The wheel of a small robot car is joined to its axle by this piece, which stays in the wheel when a pupil pulls the wheel off. Its datum is the seat on the wheel's hub: a hexagonal hole, 6.4 mm across flats and narrowing by 0.6 degrees a side, goes 10.4 mm into the wheel, and a 2.2 mm tapping screw comes through its floor to within 3.7 mm of the seat. From the other side comes a cross axle, 4.7 mm over 1.86 mm arms, ending 1.0 mm short of the seat; two opposite arms are sprung tines, narrowed to 1.6 mm at their tips, with heads 2.05 mm long and necks 1.95 mm from the axis; the other two arms stop 7 mm short of the axle's end, and the frame begins 14.1 mm away. It passes 0.2 N m and 4.9 N across at 10 mm into the wheel; 20,000 a year, gate stubs of 0.5 mm untrimmed.

Two different sockets meet here, so the piece has a hexagon on one end and a round stem with a cross socket on the other. The stem, 8.6 mm across and 13.7 mm long, stops 0.4 mm short of the frame. Its shoulder seats on the hub when the screw pulls.

The hexagon is 6.25 mm across flats and only 9.8 mm long. The 0.6 mm left at the hole's floor takes the gate stub, so the stub can't hold the shoulder off its seat. The screw reaches 6.1 mm into the hexagon.

Only two of the axle's arms have hooks, but the pupil can push it in any of four ways round. Each slot therefore has a barb, with its edge 2.0 mm from the axis. A window behind each barb lets a slide form its back.

It is ABS, injection moulded: the tines do the springing, so the coupling can be stiff, and the material takes a tapping screw.

CAD program (CadQuery, mm):

```python
"""Coupling."""

from math import cos, radians, tan

import cadquery as cq

DRAFT = 0.6  # degrees, on the walls of the stem, the hexagon and the socket
GATE_ROOM = 0.6  # kept free over a gate, whose vestige stands up to 0.5 proud
CROSS_D, CROSS_ARM = 4.8, 1.8
TINE_HEAD = 2.1
NECK_R = 1.95
WEB_T = 2
INNER_FLOOR_Z = 10
SCREW_PILOT = 1.7
PILOT_DEEP = 8.5
HUB_FLOOR = 1.6
HEX_AF = 6.4
HEX_PLAY = 0.15
COUPLING_D, COUPLING_L, COUPLING_FLOOR = 8.6, 13.7, 0.9
HEX_DEEP = INNER_FLOOR_Z + WEB_T - HUB_FLOOR
COUPLING_HEX_L = HEX_DEEP - GATE_ROOM  # it seats on its shoulder, and its gated end stands free

BARB_X, BARB_Z = NECK_R + 0.05, -COUPLING_FLOOR - TINE_HEAD - 0.1
BARB_WINDOW = cq.Workplane(origin=(BARB_X, 0, BARB_Z)).box(
    3 * COUPLING_D - BARB_X, 2.2, -COUPLING_FLOOR - BARB_Z, centered=(False, True, False)
)


def make_coupling():
    """A round stem whose cross socket, toward -z, has a barb in each of its four slots, and a hexagon that the centre screw draws into the wheel's hub"""
    spread = COUPLING_L * tan(radians(DRAFT))
    part = (
        cq.Workplane("XY")
        .circle(COUPLING_D / 2)
        .workplane(offset=-COUPLING_L)
        .circle(COUPLING_D / 2 - spread)
        .loft(ruled=True)
        .faces("<Z")
        .edges()
        .chamfer(0.4)
    )
    hexagon = (
        cq.Workplane("XY")
        .polygon(6, (HEX_AF - HEX_PLAY) / cos(radians(30)))
        .extrude(COUPLING_HEX_L, taper=DRAFT)
        .faces(">Z")
        .edges()
        .chamfer(0.4)
    )
    part = part.union(hexagon)

    slot = (
        cq.Workplane("XY", origin=(0, 0, -COUPLING_FLOOR))
        .rect(CROSS_D, CROSS_ARM - 0.15)
        .workplane(offset=-COUPLING_L)
        .rect(CROSS_D + 2 * spread, CROSS_ARM - 0.15 + 2 * spread)
        .loft(ruled=True)
    )
    for turn in (0, 90):
        part = part.cut(slot.rotate((0, 0, 0), (0, 0, 1), turn))

    for plane in ("XZ", "YZ"):
        for way in (1, -1):
            barb = (
                cq.Workplane(plane)
                .polyline([
                    (way * (BARB_X + 0.6), BARB_Z),
                    (way * BARB_X, BARB_Z),
                    (way * BARB_X, BARB_Z - 0.4),
                    (way * (BARB_X + 0.6), BARB_Z - 1.6),
                ])
                .close()
                .extrude(CROSS_ARM, both=True)
            )
            part = part.union(barb)
    for turn in (0, 90, 180, 270):
        part = part.cut(BARB_WINDOW.rotate((0, 0, 0), (0, 0, 1), turn))

    pilot = cq.Solid.makeCone(
        SCREW_PILOT / 2 - 0.04,
        SCREW_PILOT / 2 + 0.05,
        PILOT_DEEP,
        pnt=cq.Vector(0, 0, COUPLING_HEX_L - PILOT_DEEP),
    )
    return part.cut(cq.Workplane(obj=pilot))


result = make_coupling()
```
